- Holds a drone's plastic canopy at a fixed height over its main plate.
- Datum: the plate's top face, on the post's axis.
- The canopy's screw seat lies 29 mm above the datum.
- An M3 x 8 screw enters from each end: the lower one through 2 mm of plate, the upper through 1.5 mm of canopy. The upper has a locking patch. The lower is fixed in the post with medium thread lock, which keeps the post from turning when the upper is undone.
- Between 5.4 and 7 mm up, the post passes through an 8 mm hole in a circuit board that floats on rubber. It must never touch the hole's edge.
- Load: a 40 g canopy in flight and in crashes. The canopy comes off often for service.
- 600 a year.

I turn the post from 6061 bar, 5 mm across and 29 long, and anodise it. That diameter leaves 1.5 mm of air all round in the board's hole and still 1 mm of wall outside an M3 thread.

The screws reach 6 and 6.5 mm in, so each end is tapped 7.5 mm deep and drilled to 8.5. That last 1 mm is two pitches, just enough for the lead of a bottoming tap, so the tap needs spiral flutes that draw the chips out. About 10 mm in the middle stays solid. Both ends are the same, so the post can't go in upside down. A countersink 3.6 mm wide leads the screw in, which helps with a part that is opened often.

CAD program (FreeCAD, mm):

```python
"""Middle post."""

import FreeCAD as App
import Part
from FreeCAD import Vector
from math import radians, tan

POST_D = 5
MID_POST_L = 29
POST_THREAD, POST_DRILLED, POST_MOUTH = 7.5, 8.5, 3.6
CHAMFER = 0.2


def turning(corners):
    """A round piece from its half section (radius, z)."""
    points = [Vector(r, 0, z) for r, z in corners]
    face = Part.Face(Part.makePolygon(points + points[:1]))
    return face.revolve(Vector(0, 0, 0), Vector(0, 0, 1), 360)


def point_angle(d):
    """Depth of a 118 degree drill point."""
    return d / 2 / tan(radians(59))


length = MID_POST_L

bore = [(POST_MOUTH / 2, 0), (1.5, POST_MOUTH / 2 - 1.5), (1.5, POST_THREAD), (1.25, POST_THREAD), (1.25, POST_DRILLED), (0, POST_DRILLED + point_angle(2.5))]
rim = [(POST_D / 2 - CHAMFER, 0), (POST_D / 2, CHAMFER)]
end = [*reversed(bore), *rim]

result = turning([*end, *[(r, length - z) for r, z in reversed(end)]])
Part.show(result)
```
